Make the end piece that joins a chest band to the top of an upright tube on a walking exoskeleton.

- Tube: 16 mm outside diameter, vertical, straight for 80 mm below its top end. That end is the datum. A 4.5 mm hole crosses it from side to side, 15 mm down.
- Band: 50 mm webbing, laid flat on the side toward the wearer from 26 mm below the datum to 24 mm above. Its two M4 screws pass from side to side, 15 mm below and 13 mm above the datum.
- Load: 100 N forward from the band.
- It lies beside the ribs of a wearer who can't feel pressure sores, and gets sweat and wiping.
- Four a year, with no mould.

Acetal needs no coating against sweat and is smooth beside the ribs. At four a year it is milled from a block, then bored for the tube.

The block is 22 mm thick, 32 mm deep and 57 mm tall, so the whole width of the webbing has a flat face behind it. Its upright edges are rounded to 6 mm. Below it, a round sleeve of 21.5 mm diameter runs 25 mm further down the tube. The tube is so held over 52 mm, while the part stays slim where no webbing lies.

The webbing covers none of the edges round the block's top, under the block and at the sleeve's foot. Left sharp, they would lie bare beside ribs that can't feel a sore, so they are rounded: to 3 mm at the top and 1 mm at the other two. Where the step to the sleeve is only 0.25 mm, the rounding under the block runs out into the sleeve. The webbing keeps its flat face: it starts where the lower rounding ends, and stops 3 mm short of the upper one.

The bore is 16.2 mm, with a chamfered mouth, and ends 1 mm above the tube. The lower screw goes through the tube and keeps the head from lifting or turning. The upper one passes above the drill point, with almost 5 mm of solid plastic between them. Both holes are 4.5 mm.

The part in CadQuery (millimetres):

```python
"""Strut head. The tube's top end, the datum, is at z = 320; z points up and x runs from side to side."""

import math
import cadquery as cq


def tan(angle):
    return math.tan(math.radians(angle))


CLEAR = {2.5: 2.9, 3: 3.4, 4: 4.5, 5: 5.5, 6: 6.6}
STRUT_D = 16
STRUT_TOP = 320
HEAD_T, HEAD_W, HEAD_R, HEAD_Z, HEAD_SCREWS = 22, 32, 6, (268, 350), (305, 333)
SLEEVE_D, SLEEVE_L = 21.5, 25
TOP_R, EDGE_R = 3, 1  # the edges that no webbing covers are rounded, as they lie beside the ribs


def turned(*profile):
    """A round body about Z, through (diameter, z)."""
    return (
        cq.Workplane("XZ")
        .polyline([(d / 2, z) for d, z in profile])
        .close()
        .revolve(360, (0, 0, 0), (0, 1, 0))
    )


HEAD_BORE = STRUT_D + 0.2

part = (
    cq.Workplane("XY", origin=(0, 0, HEAD_Z[0] + SLEEVE_L))
    .rect(HEAD_T, HEAD_W)
    .extrude(HEAD_Z[1] - HEAD_Z[0] - SLEEVE_L)
    .edges("|Z")
    .fillet(HEAD_R)
    .faces(">Z")
    .edges()
    .fillet(TOP_R)
    .faces("<Z")
    .edges()
    .fillet(EDGE_R)
)

sleeve = (
    cq.Workplane("XY", origin=(0, 0, HEAD_Z[0]))
    .circle(SLEEVE_D / 2)
    .extrude(SLEEVE_L + EDGE_R)  # runs up into the block, to meet its rounded edge
)
part = part.union(sleeve).faces("<Z").edges().fillet(EDGE_R)

bore = turned(
    (0, HEAD_Z[0]),
    (HEAD_BORE + 1, HEAD_Z[0]),
    (HEAD_BORE, HEAD_Z[0] + 0.5),
    (HEAD_BORE, STRUT_TOP + 1),
    (0, STRUT_TOP + 1 + HEAD_BORE / 2 / tan(59)),
)
screws = (
    cq.Workplane("YZ")
    .pushPoints([(0, z) for z in HEAD_SCREWS])
    .circle(CLEAR[4] / 2)
    .extrude(HEAD_T, both=True)
)

result = part.cut(bore).cut(screws)
```
